Please design the shelf for the power electronics in a robot's round base. Datum: the base's axis; x left, y back, mm.

It is clamped between M8 pillars at (±110, ±115), its underside 140 above the floor plate; spring rods end at 132. The skirt leaves 570 across.

Boxed units stand on top, 0.9 kg in all, each held from above by two M3 screws centred on it:

- motor drivers (±62, 172), 104 apart in x
- converters (±195, 0), 72 in y
- relay (115, 20) and two fuses (±34, 214), 48 in x; sense fuse (−105, 20), 48 in y
- terminal blocks (−25, 0) and (18, 0), 102 in y
- diode (−52, 112), 60 in x

The boxes reach 230 from the axis. Cables pass at (0, −95) and (±70, −95) through grommets for 20 holes. The front pillars pass on about 130 N each from the mast. 200 a year, dry indoors.

Nearly a kilogram of boxes on four pillars needs area more than strength. I take a plain disc of 5052 aluminium, 3.04 mm thick, laser-cut. It weighs about 1.5 kg; steel of the same gauge would weigh 4.3 kg.

The diameter is 480 mm: the edge lies 10 mm beyond the outermost boxes, and well inside the skirt. Flat sheet without flanges also keeps the 8 mm between the deck and the spring rods free.

The 22 unit screws go into M3 threads tapped in the sheet. 3.04 mm gives six turns, enough for light boxes, and nobody has to hold a nut underneath, where the drives are.

The pillars clamp the sheet through 9 mm holes, so their load goes straight through its thickness and doesn't bend it. Three 20 mm holes take the grommets. The surface stays bare.

The model, in CadQuery:

```python
"""Lower deck."""

import math
import cadquery as cq

SIDES = (1, -1)  # left, right
CLEAR = {3: 3.4, 4: 4.5, 5: 5.5, 6: 6.6, 8: 9}  # clearance holes of metric screws
HEAVY_T = 6.35
SHEET_T = 3.04
GROMMET_HOLE = 20
CASTOR_H = 70
FLOOR = CASTOR_H + HEAVY_T  # top of the chassis plate
PILLAR_X = 110
PILLAR_Y = 115
PILLAR_L = 140
LOWER_DECK_D = 480
LOWER_DECK = FLOOR + PILLAR_L + SHEET_T  # top faces of the decks
UPPER_DECK = LOWER_DECK + PILLAR_L + SHEET_T
FLANGE_EAR = 12
UNITS = {  # size of the box, its deck, its places (x, y, turn) and its number of plugs
    "Motor driver": ((92, 56, 32), LOWER_DECK, [(62, 172, 180), (-62, 172, 0)], 4),
    "Converter 12 V": ((60, 42, 22), LOWER_DECK, [(195, 0, 90)], 3),
    "Converter 5 V": ((60, 42, 22), LOWER_DECK, [(-195, 0, 90)], 3),
    "Motor relay": ((36, 30, 30), LOWER_DECK, [(115, 20, 0)], 4),
    "Distribution block": ((90, 30, 20), LOWER_DECK, [(-25, 0, 90), (18, 0, 90)], 5),
    "Fuse holder": ((36, 20, 22), LOWER_DECK, [(34, 214, 0)], 2),
    "Charge fuse": ((36, 20, 22), LOWER_DECK, [(-34, 214, 180)], 2),
    "Sense fuse": ((36, 20, 22), LOWER_DECK, [(-105, 20, 90)], 2),
    "Charge diode": ((48, 26, 16), LOWER_DECK, [(-52, 112, 0)], 3),
    "Circuit breaker": ((36, 20, 34), UPPER_DECK, [(0, 172, 0)], 2),
    "Ultrasonic unit": ((76, 46, 22), UPPER_DECK, [(-125, -62, 0)], 5),
    "Radio module": ((48, 26, 14), UPPER_DECK, [(-160, 0, 0)], 1),
    "Voice module": ((66, 44, 20), UPPER_DECK, [(-125, 58, 0)], 3),
}
LOWER_GROMMETS = [(70, -95), (-70, -95), (0, -95)]


def sin(degrees):
    return math.sin(math.radians(degrees))


def cos(degrees):
    return math.cos(math.radians(degrees))


def grid(dx, dy, x=0, y=0):
    """The four corners of a rectangle about (x, y)."""
    return [(x + i * dx / 2, y + j * dy / 2) for j in (-1, 1) for i in SIDES]


def ring(d, count, start, x=0, y=0):
    return [(x + d / 2 * cos(start + 360 * k / count), y + d / 2 * sin(start + 360 * k / count)) for k in range(count)]


PILLARS = grid(2 * PILLAR_X, 2 * PILLAR_Y)


def unit_screws(deck):
    """The two flange screws of each boxed unit on that deck."""
    return [p for size, on, places, plugs in UNITS.values() if on == deck for x, y, turn in places for p in ring(size[0] + FLANGE_EAR, 2, turn, x, y)]


plate = (
    cq.Workplane("XY")
    .circle(LOWER_DECK_D / 2)
    .extrude(SHEET_T)
    .faces(">Z")
    .workplane(origin=(0, 0, SHEET_T))
    .pushPoints(PILLARS)
    .hole(CLEAR[8])
    .pushPoints(LOWER_GROMMETS)
    .hole(GROMMET_HOLE)
    .pushPoints(unit_screws(LOWER_DECK))
    .hole(3)
)

result = plate
```
